The last gear stage of a hand screwdriver drives its clutch through this part. Datum is the spindle's bearing face, at the bottom of a 3.1 mm wide, 2 mm deep slot; measure rearward. The spindle presses here with up to 60 N, and drag from this must stay far below the lowest clutch setting of about 50 N mm. A ball holder with a 4 mm bore turns on the part from 0.5 to 10.9 mm. The cam has a 4.5 mm square hole with corners of 1 mm radius from 12.5 to 15.5 mm, with a 0.4 mm circlip for a 4 mm shaft against its front. Then come a thrust bearing of 6 mm bore, to 20 mm, and a 6 x 13 x 5 mm ball bearing from 26.2 mm. Three planets on 3 mm pins, at 6.75 mm radius, start at 34.2 mm, behind a 20.4 mm wide chamber; a 2 mm pin centres the previous stage. Torque is 0.62 N m. Build 4,000 yearly.

Shaft and planet carrier are one piece, so the pin holes stay true to the bearing seat. It is turned and milled from 42CrMo4. As a 4.4 mm round, the square sees only 16 × 620 / (π × 4.4³) = 37 MPa, so it needs no hardening.

The tip is 2.4 mm thick to enter the spindle's slot, and chamfered to a 1 mm face. Drag there is 60 N × 0.14 × 0.33 mm = 3 N mm. Behind it, a 3.95 mm journal carries the ball holder, and a 3.8 mm groove takes the circlip that hands the push to the cam.

The 4.4 mm square is followed by a 5.95 mm shaft, which widens to 6.005 mm only under the ball bearing, so that the bearing passes easily and then grips. A 7.6 mm collar touches just its inner ring. The carrier disc is 19 mm across and 2.5 mm thick, with three 2.98 mm holes that hold the planet pins by press fit.

The part in FreeCAD (millimetres):

```python
"""Output carrier."""

import FreeCAD as App
import Part
from FreeCAD import Vector

EDGE = 0.3
RING_WALL = 1.5
SETTING = 7  # inward travel of the torque ring: 5 N on the balls and 0.05 N m one turn out, 68 N and 0.62 N m fully in
NOSE_L = 32.5
PLATE_T = 2
SEAT_T = 1.2
CLUTCH_SPRING = dict(wire=1.8, outer=16.8, active_coils=4, free_length=28.4, fitted_length=27)  # 7.9 N/mm
PIN_D = 2
PUSH_L = 13.8
PRESSURE_T = 2
FRONT_THRUST = (7, 15, 5)
BEARING = (6, 13, 5)
BALL_D = 3.5
CAM_RECESS_L = 1.5
LIFT = 1
PLAY, END_PLAY, PRESS = 0.05, 0.1, 0.02
INNER_FIT = 0.005
SPINDLE_AT = -4.8
HEAD_L = 2.7
HEAD_PLAY = 0.3
HEAD_SLOT_L = 2
MODULE = 0.5
SUN = 12
PLANET = 15
ORBIT = MODULE * (SUN + PLANET) / 2
CARRIER_D = 19
CARRIER_T = 2.5
AXLE_D = 3
STUB_D, STUB_L, SQUARE, SQUARE_R, SQUARE_L, SHAFT_L, COLLAR_D, COLLAR_L = 4, 12.6, 4.5, 1, 3.2, 31.2, 7.6, 0.3  # output shaft
TIP_D, TIP_L, TIP_FACE = 2.4, 2.6, 1  # its tip takes the push on the bit on the axis, where it can't drag on the clutch
CIRCLIP_GROOVE = 3.8
CIRCLIP_T = 0.4
CENTRE_PIN_SEAT = 3.6
NOSE_AT = RING_WALL + PLATE_T + SETTING
SEAT_AT = RING_WALL + PLATE_T + CLUTCH_SPRING["fitted_length"]
PRESSURE_AT = SEAT_AT + SEAT_T + PUSH_L
THRUST_AT = PRESSURE_AT + PRESSURE_T
CAM_AT = THRUST_AT + FRONT_THRUST[2] + BALL_D
SPINDLE_L = NOSE_AT + NOSE_L + HEAD_PLAY + HEAD_L - SPINDLE_AT
SHAFT_AT = SPINDLE_AT + SPINDLE_L - HEAD_SLOT_L
CIRCLIP_AT = CAM_AT - LIFT + CAM_RECESS_L - CIRCLIP_T

groove_at = CIRCLIP_AT - SHAFT_AT
bearing_at = SHAFT_L - BEARING[2]
carrier_at = SHAFT_L + COLLAR_L
top = carrier_at + CARRIER_T


def cylinder(diameter, start, end):
    return Part.makeCylinder(diameter / 2, end - start, Vector(0, 0, start))


side = SQUARE - END_PLAY
square = Part.makeBox(side, side, SQUARE_L, Vector(-side / 2, -side / 2, STUB_L))
square = square.makeFillet(SQUARE_R, [e for e in square.Edges if e.BoundBox.ZLength > SQUARE_L / 2])

# stub and tip
stub_r = (STUB_D - PLAY) / 2
tip_chamfer = (TIP_D - TIP_FACE) / 2
body = Part.makeCone(TIP_FACE / 2, TIP_D / 2, tip_chamfer).multiFuse([
    cylinder(TIP_D, tip_chamfer, TIP_L),
    Part.makeCone(stub_r - EDGE, stub_r, EDGE, Vector(0, 0, TIP_L)),
    cylinder(STUB_D - PLAY, TIP_L + EDGE, groove_at),
    # circlip groove and square
    cylinder(CIRCLIP_GROOVE, groove_at, STUB_L),
    square,
    # shaft and bearing seat
    cylinder(BEARING[0] - PLAY, STUB_L + SQUARE_L, bearing_at),
    cylinder(BEARING[0] + INNER_FIT, bearing_at, SHAFT_L),
    # collar and carrier
    cylinder(COLLAR_D, SHAFT_L, carrier_at),
    cylinder(CARRIER_D, carrier_at, top),
])

# centre pin and planet axles
result = body.cut(cylinder(PIN_D, top - CENTRE_PIN_SEAT, top))
axle = Part.makeCylinder((AXLE_D - PRESS) / 2, CARRIER_T, Vector(ORBIT, 0, carrier_at))
for angle in (0, 120, 240):
    result = result.cut(axle.rotated(Vector(0, 0, 0), Vector(0, 0, 1), angle))

Part.show(result)
```
